Something has to join a mower's plastic blade disc to its motor. Measure down from the shoulder on the motor shaft.

The shaft is 8 mm, ends 12 mm below the shoulder, has a 2 × 2 parallel key, 8.5 mm long and standing 0.8 mm out of it, and an M4 thread in its end. The disc has a 16.2 mm bore, is 2.5 mm thick there, and its upper face belongs at 10 mm; three M4 screws come up through it at radius 12. A fixed guard surrounds the shaft: a 20 mm hole down to 2 mm, then a ring 36 mm inside that hangs down to 6 mm. Please leave wet clippings no straight path to the shaft seal.

Speed is 2,800 rpm, torque 0.3 N·m at peak, and a lost blade adds 15 N of imbalance. The disc must run true, and come off without disturbing the motor. 30,000 a year.

Running true matters most, so bore, pilot and disc face should be cut on one axis. That means turning, from 6061-T6 bar: light, resistant to wet grass, and strong enough for threads.

The hub is 12.5 mm long, half a millimetre more than the shaft below its shoulder. The end screw needs a washer, 12 mm across and 1 thick, because its own 7.6 mm head would sink into the 8 mm bore. With that it clamps the hub against the shoulder and never bottoms on the shaft. A broached keyway takes the torque: 0.3 N·m at 4 mm radius is 75 N, about 11 MPa on the key's side.

A 16 mm pilot centres the disc. Above it a flange, 34 mm across and 6 thick, gives the disc its seat and has three tapped M4 holes, so the disc comes off while the hub stays on.

The same flange is the splash guard. Its top is 4 mm below the shoulder, so it stands 2 mm up inside the hanging ring with a 1 mm gap. With the 18 mm neck in the 20 mm hole, clippings meet two turns before the seal.

CAD program (CadQuery, mm):

```python
"""Disc hub. z points up, and the motor shaft's shoulder lies at z = 84 (HUB_TOP): a depth below the shoulder is 84 - z."""

import cadquery as cq

MOTOR_SHAFT = 8
HUB_Z, HUB_FLANGE, HUB_TOP, HUB_DS, HUB_BOLT_R = 71.5, (74, 80), 84, (16, 34, 18), 12
KEY_W, KEY_TO = 2, 5  # parallel key DIN 6885, 2 x 2

pilot, flange, neck = (d / 2 for d in HUB_DS)
hub = (
    cq.Workplane("XZ")
    .polyline([
        (MOTOR_SHAFT / 2, HUB_Z),
        (pilot - 0.5, HUB_Z),
        (pilot, HUB_Z + 0.5),
        (pilot, HUB_FLANGE[0]),
        (flange, HUB_FLANGE[0]),
        (flange, HUB_FLANGE[1]),
        (neck, HUB_FLANGE[1]),
        (neck, HUB_TOP - 0.5),
        (neck - 0.5, HUB_TOP),
        (MOTOR_SHAFT / 2 + 0.4, HUB_TOP),
        (MOTOR_SHAFT / 2, HUB_TOP - 0.4),
    ])
    .close()
    .revolve(360, (0, 0, 0), (0, 1, 0))
)

keyway = cq.Workplane("XY", origin=(0, 0, HUB_Z)).box(KEY_TO, KEY_W, HUB_TOP - HUB_Z, centered=(False, True, False))
bolt_holes = (
    cq.Workplane("XY", origin=(0, 0, HUB_FLANGE[0]))
    .polarArray(HUB_BOLT_R, 60, 360, 3)
    .circle(4 / 2)
    .extrude(HUB_FLANGE[1] - HUB_FLANGE[0])
)

result = hub.cut(keyway).cut(bolt_holes)
```
